This seal lies under a 36 x 23 mm outlet cover on a motor housing, with its front edge in line with the stator's face, the datum; the cover's feet stand on the seat and hold its rim 1.2 mm above it, and its screws stand at x = ±14.8, 10 mm behind the datum, in recesses 5.8 mm wide. The housing wall, 3.9 mm thick at its middle, has a notch open to the stator's face, 12 mm long and 15 mm wide at its closed end with 2 mm corners and sides opening by 3° each, and a circuit board's tab of 13.4 x 1.6 mm rises through it, centred 8.4 mm behind the datum. An earth screw with a 5.6 mm head at x = -3.5 and a 6.2 mm plug hole at x = 4.5, both about 16 mm behind the datum, must stay open; it is 100 °C there, and 5,000 are needed yearly.

A flat gasket would span the notch with nothing beneath it, and the cover's rim would sink in. So the gasket carries a bung that fills the notch, which makes it a moulded part. FKM stands the 100 °C.

The sheet is 1.5 mm thick and squeezed to 1.2 mm, or 20 %. The bung is 3.6 mm deep, just short of the wall's inner face, and 0.3 mm oversize against the notch and the stator's face. Its sides taper 3° to start it in.

The board's tab passes through a slot of 13.1 x 1.3 mm, 0.15 mm tight on every side, so the rubber grips it.

One opening, 17.2 x 7.4 mm, serves both the earth screw and the plug hole. It leaves 3.2 mm of rubber along the rear edge. Side cut-outs 6 mm wide let the cover's feet reach the metal seat.

The part in CadQuery (millimetres):

```python
"""Power gasket. z = 0 lies on the seat; the stator's face lies at y = 11.5, and places behind it run toward -Y. Its bung is squeezed between the stack's face and the notch, grips the board's tab, and carries the cover's rim across the notch."""

import math
import cadquery as cq

FRONT_L = 22
STACK_L = 38
STACK_END = FRONT_L + STACK_L
NOTCH_W, NOTCH_END, NOTCH_R = 15, 72, 2  # lets the board's tab out
BOARD_SEAT_H = 7.6
BOARD_T = 1.6
BOARD_Z = STACK_END + BOARD_SEAT_H
TAB_W = 13.4
GASKET_T = 1.5
POWER_COVER, POWER_Z, POWER_SCREW_AT, POWER_RECESS_D = (36, 23, 56.5), 71.5, [(14.8, 1.5), (-14.8, 1.5)], 5.8
COVER_R = 3
BUNG_L, BUNG_SQUEEZE, BUNG_TAPER, TAB_SQUEEZE = 3.6, 0.3, 3, 0.15  # the power gasket's bung fills the housing's notch
POWER_OPENING = (17.2, 7.4)
POWER_OPENING_Z = 76.1


def slope(angle):
    return math.tan(math.radians(angle))


def notch_outline(ahead=2, grow=0):
    """The sketch's x lies in the stack's face; the outline begins so far ahead of it."""
    length = NOTCH_END - STACK_END + ahead + grow
    end_x = NOTCH_W / 2 + grow
    face_x = end_x + length * slope(3)
    end_y = ahead - length
    return (
        cq.Sketch()
        .polygon([(-end_x, end_y), (end_x, end_y), (face_x, ahead), (-face_x, ahead), (-end_x, end_y)])
        .vertices("<Y")
        .fillet(NOTCH_R + grow)
    )


def screw_recesses(screws, d):
    """Round each screw of a cover, open to its side."""
    return (
        cq.Sketch()
        .push([(x + math.copysign(5, x), y) for x, y in screws])
        .rect(d + 10, d)
        .reset()
        .vertices()
        .fillet(d / 2 - 0.2)
    )


plate = (
    cq.Workplane("XY")
    .box(*POWER_COVER[:2], GASKET_T, centered=(True, True, False))
    .edges("|Z")
    .fillet(COVER_R)
)
recesses = cq.Workplane("XY").placeSketch(screw_recesses(POWER_SCREW_AT, POWER_RECESS_D + 0.2)).extrude(GASKET_T)
opening = (
    cq.Workplane("XY", origin=(0, POWER_Z - POWER_OPENING_Z, 0))
    .box(*POWER_OPENING, GASKET_T, centered=(True, True, False))
    .edges("|Z")
    .fillet(1)
)
bung = (
    cq.Workplane("XY", origin=(0, POWER_Z - STACK_END, 0))
    .placeSketch(notch_outline(BUNG_SQUEEZE, BUNG_SQUEEZE))
    .extrude(-BUNG_L, taper=BUNG_TAPER)
)
tab = cq.Workplane("XY", origin=(0, POWER_Z - BOARD_Z - BOARD_T / 2, 0)).box(
    TAB_W - 2 * TAB_SQUEEZE, BOARD_T - 2 * TAB_SQUEEZE, 2 * BUNG_L
)

result = plate.cut(recesses).cut(opening).union(bung).cut(tab)
```
